- Drives a wafer stage at 20 rpm in vacuum from a pinion at 168 rpm; 0.4 N m at the stage, and about 1 N m if it jams, when the drive slips.
- Pinion: bronze, 20 teeth, module 1.5, 20°, thinned by 0.15 mm. Its axis stands 141.4 mm from the stage's.
- Datum: a shoulder on the stage's tube, 99.8 mm across, facing down; z up. Below it the tube is 98 mm across. The gear comes on from below.
- The pinion's teeth span z = −8 to 0.
- Pumping holes in the tube begin at z = −20 and must stay open.
- A fixed boss, 146 mm across, lies 2 mm above the datum. A moving mask arm comes to 130.4 mm from the axis.
- The gear may reach 300 °C while the pinion's mounting is still cold. No lubricant.
- Five a year.

168 rpm down to 20 with a 20-tooth pinion asks for 20 × 168/20 = 168 teeth. At module 1.5 the gear is 255 mm over its tips, so the mask arm clears it by 2.9 mm when cold.

Heat matters more than load. Even in a jam the tooth force is only 1 / 0.126 = 8 N. But from 20 to 300 °C the pitch radius grows by 126 × 17e-6 × 280 = 0.60 mm, which takes 2 × 0.60 × tan 20° = 0.44 mm of play. The axes stand 0.4 mm wider than the nominal 141 mm, which gives 0.29 mm. I thin these teeth by 0.15 mm as well, and with the pinion's 0.15 mm the total is 0.59 mm. The mesh stays free.

The gear is 304L, which runs dry against bronze with less risk of seizing than against steel. It is turned, then hobbed on its finished 98.04 mm bore, so the teeth run true to the tube.

The teeth are 8 mm wide, like the pinion's. A 114 mm hub reaches 10 mm further down, 2 mm short of the pumping holes, and holds three M3 set screws.

CAD program (CadQuery, mm):

```python
"""Stage gear. Its origin lies on the teeth's lower face, 8 mm below the tube's shoulder; z is up."""

from math import acos, cos, degrees, pi, radians, sin, tan
import cadquery as cq

MODULE = 1.5
GEAR_TEETH = 168
BACKLASH = 0.15
GEAR_W = 8
ROTOR_D = 98


def polar(r, angle):
    return r * cos(radians(angle)), r * sin(radians(angle))


def teeth(count, width):
    """Involute spur teeth of 20 degrees, one of them on +x."""
    pitch = MODULE * count / 2
    base, root, tip = pitch * cos(radians(20)), pitch - 1.25 * MODULE, pitch + MODULE

    def unrolled(r):
        return tan(acos(min(base / r, 1))) - acos(min(base / r, 1))

    def half(r):
        return degrees((pi * MODULE / 2 - BACKLASH) / 2 / pitch + unrolled(pitch) - unrolled(r))

    outline = cq.Workplane("XY").moveTo(*polar(root, -half(root)))
    for k in range(count):
        middle, following = 360 * k / count, 360 * (k + 1) / count
        outline = (
            outline
            .threePointArc(polar(pitch, middle - half(pitch)), polar(tip, middle - half(tip)))
            .lineTo(*polar(tip, middle + half(tip)))
            .threePointArc(polar(pitch, middle + half(pitch)), polar(root, middle + half(root)))
            .lineTo(*polar(root, following - half(root)))
        )
    return outline.close().extrude(width)


GEAR_HUB_H = 10  # its set screws lie half way

hub = cq.Workplane("XY").circle((ROTOR_D + 16) / 2).extrude(-GEAR_HUB_H)

hole = ROTOR_D + 0.04
bore = (
    cq.Workplane("XZ")
    .polyline([
        (0, -GEAR_HUB_H),
        ((hole + 1) / 2, -GEAR_HUB_H),
        (hole / 2, 0.5 - GEAR_HUB_H),
        (hole / 2, GEAR_W - 0.5),
        ((hole + 1) / 2, GEAR_W),
        (0, GEAR_W),
    ])
    .close()
    .revolve(360, (0, 0), (0, 1))
)

gear = teeth(GEAR_TEETH, GEAR_W).union(hub).cut(bore)

screw_hole = cq.Workplane("YZ", origin=(0, 0, -GEAR_HUB_H / 2)).circle(3 / 2).extrude(ROTOR_D)
for k in range(3):
    gear = gear.cut(screw_hole.rotate((0, 0, 0), (0, 0, 1), 360 * k / 3))

result = gear
```
